A scrubber's brush roller is pushed onto its drive by hand, unseen and at any angle. This coupling must find the roller's socket by itself and turn it at 500 rpm, with 0.8 N m and 2 N m at stall. It also carries this end of the roller, which has no other bearing here.

With z 0 at the end of the bearing housing: the drive shaft's head is 11.94 mm across, runs to z 18, and has a pressed cross pin, 3 mm × 16, at z 9. The socket has an 18.2 mm bore and five equal slots 3.6 mm wide, out to a radius of 12.8. The slots are straight from z 14 to 29. Before that they widen toward the housing into vees that meet in edges. When warm, the roller moves 1.1 mm closer.

Wet, with grit. Annual need: 2,000.

Five lugs, 3.2 mm wide at the back face, narrow with their draft to 2.9 to 2.8 mm in the straight slots, which leaves 0.34 to 0.41 mm on each side. Their last 4 mm taper to a point. A point that meets an edge between two vees slips off to one side, and the vee turns the roller into line.

The lugs end 24 mm from the back face, which itself stands 0.5 mm off the housing. About 6.5 mm of full flank lies in the straight slot. At stall one lug alone would see 2 N m / 10.75 mm = 186 N on 22 mm², or 8 MPa; acetal carries that and slides when wet.

The hub is 18 mm across its corners, with a 12 mm bore. The five corners between the lugs carry the roller's end, with 0.2 to 0.4 mm to the socket's bore. The pin stands 2 mm into it on each side: 143 N on 6 mm² is 24 MPa at stall. The part is injection moulded with a tapered bore, then reamed, and cross drilled from a flat on the hub. The drill needs a guide bush, as its edge also cuts 0.3 mm into the roots of two lugs, well behind the flanks that drive.

The part in CadQuery (millimetres):

```python
"""Drive dog. Pinned on the drive shaft; its pointed lugs turn the roller into line at any angle. z = 0 is its back face, 0.5 from the bearing housing."""

import math
import cadquery as cq

DRAFT = 0.6
DOG_PIN = 9
DOG_D = 12
DOG_HUB, DOG_LUGS, DOG_LUG, DOG_POINT, DOG_GAP = (18, 26), 5, (12.5, 3.2, 24), 4, 0.5  # a lug's radius, width and length


def slope(degrees):
    return math.tan(math.radians(degrees))


DOG_ANGLES = [18 + 360 * k / DOG_LUGS for k in range(DOG_LUGS)]


def dog_moulding():
    """Its hub has a flat each side of every lug; the drill for the pin starts square on one, and nicks the root of the lug beside it."""
    (d, length), (reach, width, lug) = DOG_HUB, DOG_LUG
    root, tip = width / 2, width / 2 - (lug - DOG_POINT) * slope(DRAFT)
    side = (
        cq.Workplane("XZ")
        .polyline([(0, 0), (reach, 0), (reach - length * slope(DRAFT), length), (0, length)])
        .close()
        .extrude(width, both=True)
    )
    blade = (
        cq.Workplane("YZ")
        .polyline([(-root, 0), (root, 0), (tip, lug - DOG_POINT), (0.3, lug), (-0.3, lug), (-tip, lug - DOG_POINT)])
        .close()
        .extrude(reach + 1)
        .intersect(side)
    )
    part = (
        cq.Workplane("XY")
        .transformed(rotate=(0, 0, DOG_ANGLES[0]))
        .polygon(2 * DOG_LUGS, d)
        .extrude(length, taper=DRAFT)
        .faces(">Z")
        .edges()
        .chamfer(1.4)
    )
    for angle in DOG_ANGLES:
        part = part.union(blade.rotate((0, 0, 0), (0, 0, 1), angle))
    return part


bore = cq.Workplane("XY").circle(DOG_D / 2).extrude(DOG_HUB[1])
pin_hole = cq.Workplane("YZ").center(0, DOG_PIN - DOG_GAP).circle(3 / 2).extrude(DOG_HUB[0], both=True)

result = dog_moulding().cut(bore).cut(pin_hole)
```
